- A track wheel of a pool cleaning robot needs an outer bearing on its fixed 12 mm stainless axle, and something to stop the track from walking off outward. One part should do both.
- Datum: the wheel's outer face; outward is positive.
- Wheel hub: bore 18.1 mm at the face, narrowing by 0.6° a side, 30 mm deep.
- Track: its outer edge runs at -0.3 mm. On the wheel, its band reaches a radius of 35.6 mm and its tread 41 mm. Nothing may touch the floor before the tread.
- The next piece on the axle, a fixed nylon flange 21 mm across, stands at +2.7 mm.
- Load: 200 N radial, of which 90 N is a quarter of the flooded robot and the rest an allowance for belt and track pull.
- 64 rpm, both ways, with water as the only lubricant.
- 12,000 a year.

Water lubrication and slow running suit acetal, which hardly swells and runs well on stainless steel. It is moulded, so bearing and track guard come as one piece.

The bore is 12.3 mm at its inner end and widens outward by its draft, so it runs free on the 12 mm axle. It is about 16 mm long. 200 N over 12 x 16 mm would be 1 MPa, a light load for acetal at 0.04 m/s. But the draft opens the bore by a third of a millimetre over that length, so a new bush bears on its inner end alone. When 0.04 mm has worn off there, 4 mm of the length carry the load at 4 MPa, which acetal still stands at this speed in water.

The spigot measures 18.18 mm at the wheel's face, 0.08 mm over its hub bore, and tapers with it. It presses in 14.6 mm deep and turns with the wheel.

The disc has a radius of 37 mm. That is 1.4 mm more than the track's band, so it stops the band, and 4 mm less than the tread, so it never meets a flat floor. It is 2.2 mm thick and leaves 0.5 mm to the fixed flange. That flange traps the disc, so the bush can't work out of the hub.

CAD program (CadQuery, mm):

```python
"""Guide bush. The outer bearing of a track wheel; its disc, trapped by the fixed flange, keeps the track on.

z runs outward along the axle from the robot's middle; the wheel's outer face is at z = 248.3.
"""

from math import radians, tan
import cadquery as cq

FINE = 0.6
BUSH_BORE = 12.3
TRACK_SPAN = (223.5, 248)
GUIDE_X = 250.5
GUIDE_R = 37


def lean(height, angle):
    return abs(height) * tan(radians(angle))


def lathe(corners):
    """A body of revolution about z through corners (r, z)."""
    return cq.Workplane("XZ").polyline(corners).close().revolve(360, (0, 0), (0, 1))


END_HUB_D = 18

seat, deep = TRACK_SPAN[1] + 0.3, 14
bush = lathe([
    (BUSH_BORE / 2 + 0.4, GUIDE_X),
    (GUIDE_R - 1, GUIDE_X),
    (GUIDE_R, GUIDE_X - 1),
    (GUIDE_R, seat),
    (END_HUB_D / 2 + 0.09, seat),
    (END_HUB_D / 2 + 0.09 - lean(deep, FINE), seat - deep),
    (END_HUB_D / 2 - 0.6, seat - deep - 0.6),
    (BUSH_BORE / 2, seat - deep - 0.6),
    (BUSH_BORE / 2 + lean(deep + 2, FINE), GUIDE_X - 0.4),
])

result = bush
```
